A 2.1 kg camera gimbal hangs in a drone's nose on four rubber dampers. Design the fixed plate that carries those dampers. Measured from the gimbal's vertical axis, it rests on two lengthwise bearers at 46 mm to either side, each 8 mm thick with M3 threads at 44 mm ahead and behind. The dampers, 15 mm across with M4 threads, stand on top at 64 mm fore and aft and 61 mm to each side. The gimbal's base, 64 mm across, passes down through the middle and must be free to sway. The limit load is 3.8 g. Sixty are wanted a year.

At 3.8 g the camera weighs 78 N, about 20 N a damper. Each damper stands 25 mm from the nearest screw, so the plate bends by 500 N mm there. A strip 20 mm wide and 3 mm thick has 30 mm³ and sees 17 MPa. Phenolic laminate carries that easily, stays stiff when warm and is cut flat by laser with all its holes in one pass.

The plate is 160 × 148 mm, just enough to go round the dampers. The middle hole is 76 mm, which gives the gimbal's base 6 mm of sway all round. Four curved slots, 18 mm wide, take out material between the screws. They lie ahead, behind and to the sides, so the four corners that carry load from damper to bearer stay whole. The damper holes are 4.5 mm and the bearer holes 3.4 mm.

The part in FreeCAD (millimetres):

```python
"""Camera plate lower."""

import math
import FreeCAD as App
import Part
from FreeCAD import Vector

RIB_T = 3
CAMERA_PLATE = (160, 148)
DAMPER_AT = (64, 61)
BEARER_Y = 46
CAMERA_SLOTS = (56, 56, 18)


def sin(a):
    return math.sin(math.radians(a))


def cos(a):
    return math.cos(math.radians(a))


def corners(x, y):
    return [(i * x, j * y) for i in (-1, 1) for j in (-1, 1)]


def slot_arc(radius, sweep, width, thickness):
    a = sweep / 2
    inner, outer = radius - width / 2, radius + width / 2
    # middle of the round end at +a
    x = radius * cos(a) - width / 2 * sin(a)
    y = radius * sin(a) + width / 2 * cos(a)
    p1 = Vector(outer * cos(a), -outer * sin(a), 0)
    p2 = Vector(outer * cos(a), outer * sin(a), 0)
    p3 = Vector(inner * cos(a), inner * sin(a), 0)
    p4 = Vector(inner * cos(a), -inner * sin(a), 0)
    wire = Part.Wire([
        Part.Arc(p1, Vector(outer, 0, 0), p2).toShape(),
        Part.Arc(p2, Vector(x, y, 0), p3).toShape(),
        Part.Arc(p3, Vector(inner, 0, 0), p4).toShape(),
        Part.Arc(p4, Vector(x, -y, 0), p1).toShape(),
    ])
    return Part.Face(wire).extrude(Vector(0, 0, thickness))


CAMERA_FIXINGS = corners(44, BEARER_Y)

length, depth = CAMERA_PLATE
outline = Part.makeBox(length, depth, RIB_T, Vector(-length / 2, -depth / 2, 0))
outline = outline.makeFillet(4, [e for e in outline.Edges if e.BoundBox.ZLength > RIB_T / 2])

radius, sweep, width = CAMERA_SLOTS
slot = slot_arc(radius, sweep, width, RIB_T)
cuts = [slot.rotated(Vector(0, 0, 0), Vector(0, 0, 1), 90 * k) for k in range(4)]

holes = [(76, [(0, 0)]), (3.4, CAMERA_FIXINGS), (4.5, corners(*DAMPER_AT))]
for d, spots in holes:
    for x, y in spots:
        cuts.append(Part.makeCylinder(d / 2, RIB_T, Vector(x, y, 0)))

result = outline.cut(cuts)
Part.show(result)
```
